- A hand lever that locks a sliding tube on a wearable frame; a therapist works it without tools.
- It turns on a fixed 4 mm dowel. All distances are from that dowel's axis.
- The tube's flat face is 7.3 mm below. A loose steel shoe with a rubber pad lies on it, 3.0 mm thick in all before squeezing. The shoe reaches 5.65 mm to either side of the axis.
- Locked, the pad must be squeezed by 0.4 mm, which gives about 320 N. Released, the tube must slide free.
- It works in a slot 10 mm wide, with its floor 5.0 mm below the axis. The block's side face is 21 mm away, and its edge is rounded, so that the slot's floor ends 20 mm away. On the other side the slot ends 6.4 mm away, and its upper edge there, 4.1 mm above the axis, stops the open lever.
- It must not shake open in walking, nor catch on clothes when shut.
- Sweat and light rain; 600 a year.

Squeezing the pad by 0.4 mm means the cam must reach 7.3 - 2.6 = 4.7 mm below the pin. I use a round cam of 4.2 mm radius, set 0.5 mm off the pin. Its dead centre comes 8 degrees before the lever is fully shut, so the load then holds it closed. Opened by 101.5 degrees, the cam reaches only 4.17 mm and leaves 0.13 mm of air over the shoe.

The underside's slope up to the cam starts 7.5 mm from the pin, which leaves 0.2 mm of air over the shoe's edge. Started at 6 mm, it would stand 0.11 mm too low there, and strike the shoe about 1 degree before the lever is shut.

The handle runs out along the slot and turns down over the block's side, 0.4 mm away, so little can hook behind it. Its leg is 3.2 mm thick and its outer bends are rounded to 6 mm. With friction of 0.2, opening takes about 320 x 1.41 = 450 N mm, or some 26 N pulled outward at the tip.

Milling the profile from 6061-T6 suits 600 a year. A cutter that follows the profile cannot make sharp inside corners, so all three have a radius of 1.5 mm; the one between handle and leg still clears the block's rounded edge by 0.1 mm. On top, a plain step of 0.5 mm down to the cam would be too low for that radius, so a short slope takes its place. It leaves alone the flat behind it, on which the open lever stops. The lever is 9.6 mm wide for the 10 mm slot, and its bore is 4.03 mm to turn on the dowel.

The part in CadQuery (millimetres):

```python
"""Lock lever. X runs across the tube, parallel to its flat face, Y along the pin, Z away from the tube; the origin is on the pin's axis. Shut, the cam stands just past its centre"""

import math
import cadquery as cq

SLIP = 0.03


def polar(radius, angle):
    return (radius * math.cos(math.radians(angle)), radius * math.sin(math.radians(angle)))


LEVER_W = 9.6
LEVER_PIVOT_Z = 13.3
LEVER_PIN = 4
CAM_R, CAM_THROW = 4.2, 0.5
MILL_R = 1.5  # inside corners, for the cutter
LEVER = [(0, 10), (1.8, 16.2), (0, 17.5), (-9, 19.6), (-24.6, 11), (-24.6, -4), (-21.4, -4), (-21.4, 8.4), (-7.5, 8.4)]  # (X, Z), with Z counted from the tube's middle, LEVER_PIVOT_Z below the pin

handle = (
    cq.Workplane("XZ")
    .polyline([(x, z - LEVER_PIVOT_Z) for x, z in LEVER])
    .close()
    .extrude(LEVER_W / 2, both=True)
)
handle = handle.edges("|Y").filter(lambda e: e.Center().x < -7 and e.Center().z > -4).fillet(6)
handle = handle.edges("|Y").filter(lambda e: e.Center().z < -15).fillet(1.2)

cam = cq.Workplane("XZ").moveTo(*polar(CAM_THROW, -82)).circle(CAM_R).extrude(LEVER_W / 2, both=True)
piece = handle.union(cam)

# The inside corners: between handle and leg, and where the slopes above and below meet the cam
piece = piece.edges("|Y").filter(lambda e: e.Center().x < -21 and -5 < e.Center().z < -4).fillet(MILL_R)
piece = piece.edges("|Y").filter(lambda e: e.Center().x > -7 and 3 < abs(e.Center().z) < 4).fillet(MILL_R)

pin = cq.Workplane("XZ").circle((LEVER_PIN + SLIP) / 2).extrude(LEVER_W, both=True)
result = piece.cut(pin)
```
